Four posts hold down two batteries and a ballast disc in a buoy's pod, which may roll right over. Heights are from the disc's top face.

- Below: an M6 stud rises 10 out of the disc. The post screws onto it and clamps the disc.
- The batteries stand at 9 and are 167 high. On them lies a sponge pad, 25 thick when free, which must end up 17 thick.
- Above: a clamp plate, 3 thick, rests on the posts, held by one M6 × 16 screw in each. The screws must catch while the pad is still free.
- Each post passes a 17 mm hole in the battery cradle.
- Load: 14 kg upside down, doubled, over four posts: 70 N each, besides the pad's push.
- Tightened with a spanner; dry, with some condensation.
- 100 a year.

The length sets the pad's squeeze, so it follows from the stack: 9 + 167 + 17 = 193. The clamp plate stops on the posts, and nobody has to judge how hard to tighten.

Hexagon bar gives the spanner its flats with no machining. At 10 across flats it is 11.5 over the corners and leaves nearly 3 all round in the 17 hole. It is sawn from 316, which needs no coating that would clog the threads, and drilled and tapped in a jig.

Both ends are alike, so a post can't go in upside down: M6, 16 deep in a hole 21 deep, with a small countersink. A screw reaches 13 below the plate. With the pad free the plate stands 8 too high, so 5 of thread still catch, and the screws themselves draw the pad down.

The part in FreeCAD (millimetres):

```python
"""Post."""

import math

import FreeCAD as App
import Part
from FreeCAD import Vector

BATTERY = (181, 77, 167)
CRADLE_FLOOR = 9
POST_AF = 10
PAD_FITTED = 17  # 24 to 40% squeeze over the batteries' tolerance
POST_L = CRADLE_FLOOR + BATTERY[2] + PAD_FITTED
POST_TAP, POST_DRILL = 16, 21

corner_r = POST_AF / 2 / math.cos(math.radians(30))
corners = [
    Vector(
        corner_r * math.cos(math.radians(60 * i)),
        corner_r * math.sin(math.radians(60 * i)),
        0,
    )
    for i in range(6)
]
hexagon = Part.Face(Part.makePolygon(corners + corners[:1]))
post = hexagon.extrude(Vector(0, 0, POST_L))

for end, inward in (
    (Vector(0, 0, POST_L), Vector(0, 0, -1)),
    (Vector(0, 0, 0), Vector(0, 0, 1)),
):
    post = post.cut(Part.makeCylinder(2.5, POST_DRILL, end, inward))
    post = post.cut(Part.makeCylinder(3, POST_TAP, end, inward))
    post = post.cut(Part.makeCone(3.5, 0, 3.5, end, inward))

result = post.removeSplitter()
Part.show(result)
```
